A stub shaft carries a track sprocket and takes its torque, 164 N m at peak, from a reducer with a hollow output. All stations count outward from the reducer's face: the reducer's 25 mm bore, with an 8 mm keyway, reaches 88 mm inward; two 30 x 62 x 16 ball bearings begin at 5.6 and 59 mm; a seal sleeve of 30.05 mm bore fills 75 to 92 mm; and the sprocket's hub, 28 mm bore with an 8 mm keyway, fills 92 to 132 mm and must be clamped from the open end. The track pulls at 108 mm with up to 4.8 kN, the outside is wet and muddy, and the yearly need is 40.

The track's pull bends the shaft most at the outer bearing: 4.8 kN x 41 mm = 197 N m, which on 30 mm is 74 MPa. C45 carries that with ease, and it also suits the keys: the 32 mm hub key presses its keyway with 164 / 0.014 / (24 x 4) = 122 MPa.

The shaft is turned from bar, 213 mm long, with two milled keyways. Its diameters step from 24.98 mm in the reducer to 30.01 mm at the bearings and 27.98 mm in the hub. The 30 mm seats are ground for a light press fit; the other two slide in.

A 36 mm collar between the bearings gives both inner rings a shoulder. The 30 mm seat ends 1 mm before the hub, and the shaft ends 1 mm inside it. A washer and an M10 screw in the tapped end therefore clamp hub, sleeve and outer bearing against the collar in one stack.

The part in FreeCAD (millimetres):

```python
"""Drive shaft."""

from math import radians, tan
import FreeCAD as App
import Part
from FreeCAD import Vector

TRACK_X = 395
AXLE_THREAD, AXLE_THREAD_DEPTH = 10, 22
SPROCKET_T = 12
HUB_FLANGE_T = 10
HUB_L = 40
HUB_BORE = 28
DRIVE_BEARING = (30, 62, 16)
REDUCER_X = 287
REDUCER_SPIGOT = 5
REDUCER_BORE = 25
BEARING_ZS = (REDUCER_SPIGOT + 0.6, 59)
HUB_Z = TRACK_X - SPROCKET_T / 2 - HUB_FLANGE_T - REDUCER_X
SHAFT_START, SHAFT_END = -82, HUB_Z + HUB_L - 1
SHAFT_COLLAR_D, SHAFT_SEAT_D = 36, 30.01  # bearing seats k6
KEY_W = 8
KEY_H = 7
KEY_SUNK = 4
KEYS = {"Reducer key": (-42, 56, REDUCER_BORE), "Hub key": (HUB_Z + 19, 32, HUB_BORE)}  # middle, length, seat
COARSE = {3: 0.5, 4: 0.7, 5: 0.8, 6: 1, 8: 1.25, 10: 1.5, 12: 1.75, 16: 2}


def half_section(points):
    """Half section about Z through (radius, z) or (radius, z, chamfer)."""
    corners, cut = [Vector(p[0], 0, p[1]) for p in points], []
    for k, corner in enumerate(corners):
        sides = (corners[k - 1], corners[(k + 1) % len(corners)])
        cut += [corner + (side - corner).normalize() * points[k][2] for side in sides] if len(points[k]) > 2 else [corner]
    return Part.Face(Part.makePolygon(cut + [cut[0]]))


def tapped_end(d, depth, z, way):
    """Points of a blind tapped hole, from the axis out to its mouth at z; way is +1 if it opens toward +Z."""
    core, drilled = (d - COARSE[d]) / 2, depth + 3 * COARSE[d]
    return [(0, z - way * (drilled + core * tan(radians(20)))), (core, z - way * drilled), (core, z - way * depth), (d / 2, z - way * depth), (d / 2, z, 0.5)]


def key_slot(x, middle, length):
    """Round-ended keyway along Z, with its floor at x."""
    r = KEY_W / 2
    low, high = middle - length / 2 + r, middle + length / 2 - r
    a, b, c, d = Vector(x, -r, low), Vector(x, r, low), Vector(x, r, high), Vector(x, -r, high)
    wire = Part.Wire([
        Part.Arc(a, Vector(x, 0, low - r), b).toShape(),
        Part.LineSegment(b, c).toShape(),
        Part.Arc(c, Vector(x, 0, high + r), d).toShape(),
        Part.LineSegment(d, a).toShape(),
    ])
    return Part.Face(wire).extrude(Vector(KEY_H, 0, 0))


bore, seat, hub = REDUCER_BORE / 2 - 0.01, SHAFT_SEAT_D / 2, HUB_BORE / 2 - 0.01
collar = (BEARING_ZS[0] + DRIVE_BEARING[2], BEARING_ZS[1])
piece = half_section([(0, SHAFT_START), (bore, SHAFT_START, 1), (bore, 2), (seat, 2, 1), (seat, collar[0]), (SHAFT_COLLAR_D / 2, collar[0], 0.5),
                      (SHAFT_COLLAR_D / 2, collar[1], 0.5), (seat, collar[1]), (seat, HUB_Z - 1, 0.5), (hub, HUB_Z - 1), (hub, SHAFT_END, 1),
                      *tapped_end(AXLE_THREAD, AXLE_THREAD_DEPTH, SHAFT_END, 1)[::-1]]).revolve(Vector(0, 0, 0), Vector(0, 0, 1), 360)
for middle, length, d in KEYS.values():
    piece = piece.cut(key_slot(d / 2 - KEY_SUNK, middle, length))

result = piece
Part.show(result)
```
